- Middle length of the core in a standing leg of a display spider. Datum: the knee.
- The leg runs level for 795 mm from knee to hock, then falls at 53.2° to the ankle and at 78° from there to the foot, 1,255 mm out from the knee and 817 mm below it.
- Upper neighbour: a tube with a 30.4 mm bore, ending 120 mm past the knee. It must hold 40 mm of this piece.
- Lower neighbour: a 26 mm tube, starting 80 mm past the hock, to be held over 40 mm.
- Both joints are permanent.
- Room: a round foam skin, at least 47 mm across as far as the hock, and narrowing beyond it to 42.6 mm at this piece's lower end; at the hock it is 48 mm across and its centre line bends at 31 mm radius.
- Load: 150 N sideways at the foot.
- 40 a year.

Both neighbours set the section: 30 mm outside to enter the upper tube, and 1.8 mm wall for a 26.4 mm bore that takes the lower one. At the upper weld the push bends the tube by 150 N × 1.135 m = 170 N m and twists it by 150 × 0.817 = 123 N m. With a section modulus of 1,061 mm³ that is 160 and 58 MPa, together 189 MPa. S355 carries it.

One bend of 53.2° does the shaping, on a 66 mm radius, a little over twice the diameter. A tube bent that gently cuts the corner, but still leaves nearly 5 mm of foam inside the hock.

The straights are 682 mm and 87 mm. The short one exceeds the 40 mm lap, so the next tube slides in without meeting the bend. Ends are cut square.

The model, in FreeCAD:

```python
"""Hind tibia tube. The origin is the leg's root, with x outward and y up; the knee is at (195, 525)."""

import math
import FreeCAD as App
import Part
from FreeCAD import Vector

ROOT_Z = 300  # height of the leg's root above the floor
FOOT_R = 8
LONG_TARSUS = 290
RAKE = 12
KNEE = Vector(195, 525, 0)
HOCK = Vector(990, 525, 0)
FOOT = Vector(1450, FOOT_R - ROOT_Z, 0)
CORE = (30, 1.8)  # tibia: one of the leg's telescoping tubes
CORE_BEND = 66  # its bend radius, as wide as the fairings allow
CORE_PAST, CORE_LAP = 120, 40  # femur and tibia run so far past the knee's and the hock's corner, and hold so much of the next tube


def sin(a):
    return math.sin(math.radians(a))


def cos(a):
    return math.cos(math.radians(a))


def toward(a, b):
    """Unit vector from a to b."""
    return (b - a).normalize()


ankle = FOOT + Vector(cos(90 + RAKE), sin(90 + RAKE), 0) * LONG_TARSUS
d, wall = CORE

# Centre line: two straights and the turn between them, down at the hock
way_in = toward(KNEE, HOCK)
way_out = toward(HOCK, ankle)
angle = math.degrees(way_in.getAngle(way_out))
cut = CORE_BEND * math.tan(math.radians(angle / 2))
start = KNEE + way_in * (CORE_PAST - CORE_LAP)
turn_start = HOCK - way_in * cut
turn_end = HOCK + way_out * cut
centre = turn_start + way_in.cross(Vector(0, 0, 1)) * CORE_BEND


def bent_rod(radius):
    """Solid rod along the centre line."""
    first = Part.makeCylinder(radius, (turn_start - start).Length, start, way_in)
    disc = Part.Face(Part.Wire(Part.makeCircle(radius, turn_start, way_in)))
    bend = disc.revolve(centre, Vector(0, 0, -1), angle)
    last = Part.makeCylinder(radius, CORE_PAST - cut, turn_end, way_out)
    return first.multiFuse([bend, last]).removeSplitter()


tube = bent_rod(d / 2).cut(bent_rod(d / 2 - wall)).removeSplitter()

result = tube
Part.show(result)
```
